- Job: first gear of a robot's waist drive, on the shaft of a 5 kW servo motor that hangs shaft down.
- Datum: the motor's mounting face; distances run down the shaft.
- Shaft: 28 mm, from a 34 mm shoulder at 12 to its end at 58, with an 8x7x28 key and an M8 thread in the end.
- Mate: a hardened spur wheel of module 2.5 with 86 teeth, its face from 39 to 61, its axis 135 mm away.
- The pinion comes out with the motor, through a 72 mm hole under it.
- Peak torque 28.5 N m, both ways, with frequent reversals; up to 2,740 rpm, in grease.
- 300 a year.

The centre distance settles the teeth: 2 x 135 / 2.5 − 86 = 22. That is enough to avoid undercut, and the 60 mm tip circle passes the 72 mm hole.

At the 27.5 mm pitch radius the peak force is about 1,040 N. Over the mate's 22 mm face that bends the teeth at some 57 MPa, which is light for case-hardened 16MnCr5. Hardness is there for wear under constant reversal. The blank is turned, broached and hobbed, then hardened, and bore and flanks are ground.

The teeth are 24 mm wide, so they overlap the wheel by 1 mm at each end. A 46 mm hub runs back to the shaft's shoulder. At the other end the pinion stands 4 mm proud of the shaft, so a washer under an M8 screw clamps it against the shoulder. The keyway runs right through for the broach, and leaves 7 mm under the tooth roots.

CAD program (CadQuery, mm):

```python
"""Pinion of the waist drive (J1). z = 0 is the motor's mounting face and z rises toward the motor, so distances down the shaft are negative."""

import math
import cadquery as cq

LEAD = 0.5
KEY_WIDTH, KEY_HEIGHT, KEY_SUNK = 8, 7, 4  # DIN 6885 A: width, height, depth in the shaft
KEY_PLAY = 0.3

MODULE, COUNT = 2.5, 22
START, END = -62, -38  # the teeth
TIP = MODULE * (COUNT + 2)
ROOT = TIP - 4.5 * MODULE
BACKLASH = 0.08 * MODULE

HUB, HUB_END = 46, -12
BORE = 28


def spot(radius, angle):
    return radius * math.cos(math.radians(angle)), radius * math.sin(math.radians(angle))


def half_tooth(module, count, radius, thinner=0):
    """Half the angle, in radians, that a 20 degree involute tooth spans at a radius."""
    pressure = math.radians(20)
    roll = math.acos(min(1, module * count / 2 * math.cos(pressure) / radius))
    thickness = module * math.pi / 2 - thinner
    return thickness / (module * count) + math.tan(pressure) - pressure - math.tan(roll) + roll


def tooth_line(workplane):
    """The outline of involute teeth, one of which points along +x."""
    root, tip = ROOT / 2, TIP / 2
    foot = max(MODULE * COUNT / 2 * math.cos(math.radians(20)), root + 0.35 * MODULE)
    flank = [(r, math.degrees(half_tooth(MODULE, COUNT, r, BACKLASH))) for r in (foot, (foot + tip) / 2, tip)]
    flank = [(root, flank[0][1] + math.degrees(0.22 * MODULE / root)), *flank]
    line = workplane
    for k in range(COUNT):
        middle = 360 * k / COUNT
        up = [spot(r, middle - half) for r, half in flank]
        down = [spot(r, middle + half) for r, half in flank]
        line = line.lineTo(*up[0]) if k else line.moveTo(*up[0])
        line = (
            line.lineTo(*up[1])
            .threePointArc(up[2], up[3])
            .lineTo(*down[3])
            .threePointArc(down[2], down[1])
            .lineTo(*down[0])
        )
    return line.close()


teeth = tooth_line(cq.Workplane("XY", origin=(0, 0, START))).extrude(END - START)
hub = cq.Workplane("XY", origin=(0, 0, END)).circle(HUB / 2).extrude(HUB_END - END)
bore = cq.Workplane("XY", origin=(0, 0, START)).circle(BORE / 2).extrude(HUB_END - START)

pinion = teeth.union(hub).cut(bore)
pinion = pinion.faces(">Z").edges().chamfer(LEAD)

# the bore's lower edge
around_bore = cq.selectors.BoxSelector(
    (-BORE / 2 - 1, -BORE / 2 - 1, START - 1), (BORE / 2 + 1, BORE / 2 + 1, START + 1), boundingbox=True
)
pinion = pinion.faces("<Z").edges(around_bore).chamfer(LEAD)

keyway_reach = BORE / 2 + KEY_HEIGHT - KEY_SUNK + KEY_PLAY
keyway = cq.Workplane("XY", origin=(0, 0, START)).box(
    keyway_reach, KEY_WIDTH, -START, centered=(False, True, False)
)

result = pinion.cut(keyway)
```
